In the lock of a transformer's hood, a captive bronze bolt only turns, and a flat staple beside it slides 24 mm out to hold the hood. We need the piece that turns the one motion into the other; 1,200 a year.

The bolt has a 1/2-13 thread. The staple is 5 mm thick and 40 mm tall, with its near side 28.5 mm from the bolt's axis and its middle 6 mm below that axis. Slots guide it, so it can't rotate.

Depths count backward from the sill's outer face. The travel must end against two fixed faces round the bolt: a cup's back at depth 23 when locked, and a bracket's inside at depth 59 when released. On the side away from the staple, the bracket's leg stands 24.5 mm from the axis.

A crew may lean on the wrench with 37.5 N·m at either end, which by T / (0.2 d) is about 14.8 kN. The lock stands outdoors and is seldom greased.

The piece must carry a thread, reach across to the staple and set the length of travel. A flat block does this: 12 mm 304 plate, laser-cut to 42.5 x 40 mm, then drilled and tapped. One edge is welded to the staple, which keeps the nut from turning.

The thickness follows from the stops. They lie 59 - 23 = 36 mm apart, and a travel of 24 mm leaves 12 mm for the nut. That gives about six turns of thread, with a shear of 14,800 / (π x 11.4 x 12 / 2) = 69 MPa.

The block runs 14 mm past the axis on the free side, so it meets both stops all round the bolt. The thrust then goes straight into them and doesn't pull on the weld. The joint with the staple uses the staple's full 40 mm height. There 37.5 N·m gives 37,500 / (12 x 40² / 6) = 12 MPa in the block.

Stainless needs no coating in the thread, and against a bronze bolt it doesn't gall when dry. The two free corners have a 3 mm radius.

The part in CadQuery (millimetres):

```python
"""Lock nut. Welded to the staple's side, which keeps it from turning; the bolt draws it forward until it is tight on the cup.

The origin is on the bolt's axis, in the nut's back face (depth 59 when released); x points to the staple, y up and z forward, against the count of depths.
"""

import cadquery as cq

TAB_EYE_X = -60
LOCK_Z = 80
STAPLE_X, TAB_SLOT_Z = -29, 74
STAPLE_T = 5
STAPLE_W = 40
LOCK_NUT_T = 12
LOCK_NUT_EDGE = 14
UNC_1_2 = (12.7, 25.4 / 13)

nut = (
    cq.Workplane("XY", origin=(-LOCK_NUT_EDGE, TAB_SLOT_Z - LOCK_Z, 0))
    .box(
        LOCK_NUT_EDGE + STAPLE_X - STAPLE_T / 2 - TAB_EYE_X,
        STAPLE_W,
        LOCK_NUT_T,
        centered=(False, True, False),
    )
    .edges("|Z and <X")
    .fillet(3)
    .faces(">Z")
    .workplane(origin=(0, 0, LOCK_NUT_T))
    .hole(UNC_1_2[0])
)

result = nut
```
